An obstacle sensor looks out through the front of the cart, and it needs a holder that also finishes the opening. One per cart, 50 a year.

The opening is a slot in a 3 mm plastic cover, 96 mm wide and 30 mm high, with 13 mm corner radii. The sensor is 80 mm wide, 20 mm high and 16 mm deep, with rounded ends, and its cable leaves at the back. Its face should sit 8 mm behind the cover's surface, out of the way of shoes. From the edges of that face it must see 35° to each side and 20° up and down. There is about 70 mm of free depth behind the cover. Expect splashes and daily wiping. The sensor weighs only 40 g.

Slot and sensor are both given, so the work lies between them. The outside is 95.6 x 29.6 mm, which leaves a glue line of 0.2 mm all round in the cover. The sensor's pocket has the same 0.2 mm and is 16 mm deep. Bonding both leaves no screw heads and no open joint for liquid.

In front of the pocket the opening widens over 8 mm, from 80.4 x 20.4 to 93 x 27 mm. That is 38° to each side and 22° up and down, so the rim stays out of the picture. The body is 26 mm long. Its back wall is 2 mm thick, with a 10 mm hole for the cable.

Fifty a year suit printing. ASA is printed on its back, so the flared mouth opens upward. As the face shows and must wipe clean, it is filled, sanded and painted.

The part in CadQuery (millimetres):

```python
"""Sensor bezel, drawn at its place in the cart: x runs to the rear, y across, z up from the floor.
Its upright front lies at x = EYE_X, 0.3 behind the cover's surface at mid-height; the cover leans back 1.1 degrees."""

import math
import cadquery as cq

BAND_X = 362.5
BAND_T = 4
CHASSIS_X = BAND_X - BAND_T
COVER_FOOT = 268
COVER_DRAFT = 1.1
EYE_Z, EYE_SLOT = 362, (96, 30)  # the cover's slot: height of its middle above the floor; width and height
PRINT_ROOM = 0.2  # glue line round a print in its opening, and round a part in a printed pocket


def tan(degrees):
    return math.tan(math.radians(degrees))


def oblong(width, height, radius):
    return cq.Sketch().rect(width, height).vertices().fillet(radius).reset()


def eye_outline(grow=0):
    return oblong(EYE_SLOT[0] + 2 * grow, EYE_SLOT[1] + 2 * grow, 13 + grow)


EYE_X = -CHASSIS_X + 0.5 + (EYE_Z - COVER_FOOT) * tan(COVER_DRAFT)


def camera_pocket(length):
    u, v = length / 2 + PRINT_ROOM, 10 + PRINT_ROOM
    return oblong(2 * u, 2 * v, v - 1)


def make_sensor_bezel():
    pocket = camera_pocket(80)
    front = cq.Workplane("YZ", origin=(EYE_X, 0, EYE_Z))
    funnel = front.placeSketch(eye_outline(-1.5), pocket.moved(cq.Location(cq.Vector(0, 0, 8)))).loft()
    recess = front.workplane(offset=8).placeSketch(pocket).extrude(16)
    bezel = (
        cq.Workplane("YZ", origin=(EYE_X, 0, EYE_Z))
        .placeSketch(eye_outline(-PRINT_ROOM))
        .extrude(26)
        .cut(funnel)
        .cut(recess)
    )
    drill = cq.Workplane("YZ", origin=(EYE_X + 23, 0, EYE_Z)).circle(10 / 2).extrude(3)
    return bezel.cut(drill)


result = make_sensor_bezel()
```
